- Load first: a 35 kg battery leans forward on this part; allow 1 g, 350 N. Full water tanks above may sag onto it.
- Datum: floor under a cleaning robot's drive axle; x forward, y left, z up, in mm.
- Battery: front face at x 50, 460 wide, z 183 to 413. Its power socket takes y 184 to 220 and must stay reachable.
- Floor: steel plate, top at z 183, with holes for M6 screws from below at x 69, y −170, 0 and 170.
- Above: tank tray, underside at z 418.
- Sides: frame flanges on the floor leave y −232 to +232.
- It also carries a pump (0.6 kg; M4 fixings at y −119, z 326 and y 19, z 374) and a valve (0.14 kg; y −26, z 241 and y 26, z 269) on its front.
- Ahead, brush motors start at x 149.
- Drips likely. 200 a year.

One bent channel does all three jobs. Its web stands against the battery at x 50, and two 30 mm flanges point forward. The lower flange takes the floor screws in three clinch nuts. The upper one ends 1 mm under the tray, so it carries nothing until the tanks make the tray sag.

The channel runs from y −228 to only +176, which leaves the battery's socket open. Two 90 × 70 mm windows take out 0.3 kg.

I check the web where the windows weaken it. The battery's push above z 220 makes 28 N m there, and 224 mm of 3 mm sheet has a section modulus of 336 mm³, so the stress is 84 MPa. S235 yields at 235.

Pump and valve hang on M4 studs pressed into the web, so their nuts go on from the front and nothing stands out towards the battery. The sheet is laser cut, bent and powder coated against drips.

The model, in build123d:

```python
"""Bulkhead. Stops the battery, catches the tank tray as it sags under full tanks, and carries the water parts."""

from build123d import *

SIDES = (-1, 1)  # right, left
SHEET = 3
M6_CLINCH = 8.7
CHASSIS_Z = 183
TRAY_Z = 418
RACK_FLANGE = 30
BULKHEAD_X, BULKHEAD_SCREW_Y = 50, (-170, 0, 170)
TANK_Y = 228
WATER_UNITS = {"Pump": (-50, 350, 150, 60), "Water valve": (0, 255, 64, 40)}
X, Y, Z = Vector(1, 0, 0), Vector(0, 1, 0), Vector(0, 0, 1)
UP, DOWN = (Align.CENTER, Align.CENTER, Align.MIN), (Align.CENTER, Align.CENTER, Align.MAX)
CUT = Mode.SUBTRACT


def at(point, way=Z, across=None):
    """A place whose z axis points along way."""
    return Plane(point, x_dir=across, z_dir=way).location


def rod(diameter, start, length, way=Z, mode=Mode.ADD):
    with Locations(at(start, way)):
        Cylinder(diameter / 2, length, align=UP, mode=mode)


def holes(diameter, points, z=0, depth=None):
    """Upright holes: down from z to a depth, or right through."""
    with Locations(*[(x, y, z) for x, y in points]):
        Cylinder(diameter / 2, depth or 4000, align=DOWN if depth else (Align.CENTER,) * 3, mode=CUT)


def outline(corners):
    """A flat face through corners (u, v) or (u, v, radius)."""
    face = Face(Wire.make_polygon([c[:2] for c in corners]))
    for u, v, radius in (c for c in corners if len(c) > 2):
        face = face.fillet_2d(radius, [face.vertices().sort_by_distance((u, v, 0))[0]])
    return face if face.normal_at().Z > 0 else -face


def bent(points, t):
    """The section of a bent sheet: points follow its outer face, turning left, and the metal lies on their left."""
    ways = [(Vector(b) - Vector(a)).normalized() for a, b in zip(points, points[1:])]
    lefts = [Z.cross(w) for w in (ways[0], *ways, ways[-1])]
    inner = [Vector(p) + (a + b) * (t / (1 + a.dot(b))) for p, a, b in zip(points, lefts, lefts[1:])]
    return outline([points[0], *((*p, 2 * t) for p in points[1:-1]), points[-1], tuple(inner[-1])[:2], *((p.X, p.Y, t) for p in inner[-2:0:-1]), tuple(inner[0])[:2]])


def across_y(face, y0, y1, mode=Mode.ADD):
    """Extrudes a side view (x, z) from y0 to y1."""
    extrude(Plane.XZ.offset(-y0) * face, amount=y1 - y0, dir=Y, mode=mode)


def along_x(face, x0, x1, mode=Mode.ADD):
    """Extrudes a front view (y, z) from x0 to x1."""
    extrude(Plane.YZ.offset(x0) * face, amount=x1 - x0, dir=X, mode=mode)


def rounded(length, width, radius, x=0, y=0):
    return outline([(x + i * length / 2, y + j * width / 2, radius) for i, j in ((-1, -1), (1, -1), (1, 1), (-1, 1))])


def unit_studs(u, v, length, width):
    """The two studs through opposite corners of an electric or water unit's foot."""
    return [(u + s * (length / 2 - 6), v + s * (width / 2 - 6)) for s in SIDES]


def studs_of(units):
    return [p for unit in units.values() for p in unit_studs(*unit)]


front = BULKHEAD_X + RACK_FLANGE
with BuildPart() as bulkhead:
    across_y(bent([(front, TRAY_Z - 1), (BULKHEAD_X, TRAY_Z - 1), (BULKHEAD_X, CHASSIS_Z), (front, CHASSIS_Z)], SHEET), -TANK_Y, TANK_Y - 52)
    holes(M6_CLINCH, [(BULKHEAD_X + 19, y) for y in BULKHEAD_SCREW_Y], CHASSIS_Z + SHEET, SHEET)
    for y, z in studs_of(WATER_UNITS):
        rod(4, (BULKHEAD_X, y, z), SHEET, X, CUT)
    for s in SIDES:
        along_x(rounded(90, 70, 15, s * 110, 255), BULKHEAD_X, BULKHEAD_X + SHEET, CUT)

result = bulkhead.part
```
